A motor's front bearing sits in an aluminium bracket that opens up when hot, and its outer ring must not creep or move. Design the piece that clamps it.

Take the ring's exposed face as zero. The ring is 35 mm across; the bracket's hub face lies 0.25 mm below it. The hub offers four M2.5 threads on a 41 mm circle at 45°, and a hole 2.5 mm across and 1.5 deep at (20.5, 0) to set the angle. The recess around is 49.2 mm across.

The bearing's inner ring, 21.4 mm across, and a 19 mm shaft collar turn inside. Potting resin starts 2.5 mm above zero, so screw heads can't stand proud. The piece is hung on the shaft before the bearing, and the screws are then driven past a 33 mm rotor.

The shaft pushes with up to 98 N. Dry, up to 100 °C. 100,000 a year.

A flat steel ring does the job: 2 mm S355, pierced and blanked in a strip die, then zinc plated. It leaves 0.5 mm to the resin.

The bore is 29 mm, so it presses on the outer 3 mm of the bearing ring and stays 3.8 mm clear of the inner one. The outside is 48 mm, which drops into the recess with 0.6 mm all round.

Since the hub lies 0.25 mm lower, the screws pull the plate down onto the bearing and it acts as a stiff spring. Their holes are countersunk to 5.5 mm for flush heads. On the 41 mm circle they lie outside the rotor, where a straight driver reaches them.

The locating peg is half-sheared from the plate itself, 2.2 mm across and 1 mm high. It sets the plate's angle to about 2° while the plate is out of reach behind the rotor, and saves a separate pin. With 0.15 mm of play round the peg and 0.6 mm at the rim, the holes can still lie up to 1.3 mm off their threads. So the two screws beside the peg go in first, each nudging the loose plate until it finds its thread, and none is tightened until all four have started.

The model, in CadQuery:

```python
"""Bearing retainer."""

import math
import cadquery as cq

RETAINER = (48, 29, 2)  # outside, bore, thickness
RETAINER_CIRCLE = 41
RETAINER_HOLE = 2.7
RETAINER_PEG = (2.2, 1)  # half-sheared; it clocks the retainer: across, high
FLAT_HEADS = {2.5: (4.7, 1.5)}  # ISO 7046: across, high
COUNTERSINKS = {d: d + 2 * high for d, (_, high) in FLAT_HEADS.items()}


def polar(radius, angle):
    return radius * math.cos(math.radians(angle)), radius * math.sin(math.radians(angle))


def four(radius, first):
    return [polar(radius, first + 90 * k) for k in range(4)]


RETAINER_POINTS = four(RETAINER_CIRCLE / 2, 45)
RETAINER_PEG_AT = (RETAINER_CIRCLE / 2, 0)

# Clamps the front bearing's outer ring; its screws lie outside the rotor, where a straight driver reaches them
outside, bore, thick = RETAINER
peg = cq.Workplane("XY").moveTo(*RETAINER_PEG_AT).circle(RETAINER_PEG[0] / 2).extrude(-RETAINER_PEG[1])
retainer = (
    cq.Workplane("XY")
    .circle(outside / 2)
    .circle(bore / 2)
    .extrude(thick)
    .faces(">Z")
    .workplane(origin=(0, 0, thick))
    .pushPoints(RETAINER_POINTS)
    .cskHole(RETAINER_HOLE, COUNTERSINKS[2.5], 90)
    .union(peg)
    .cut(peg.translate((0, 0, thick)))
)

result = retainer
```
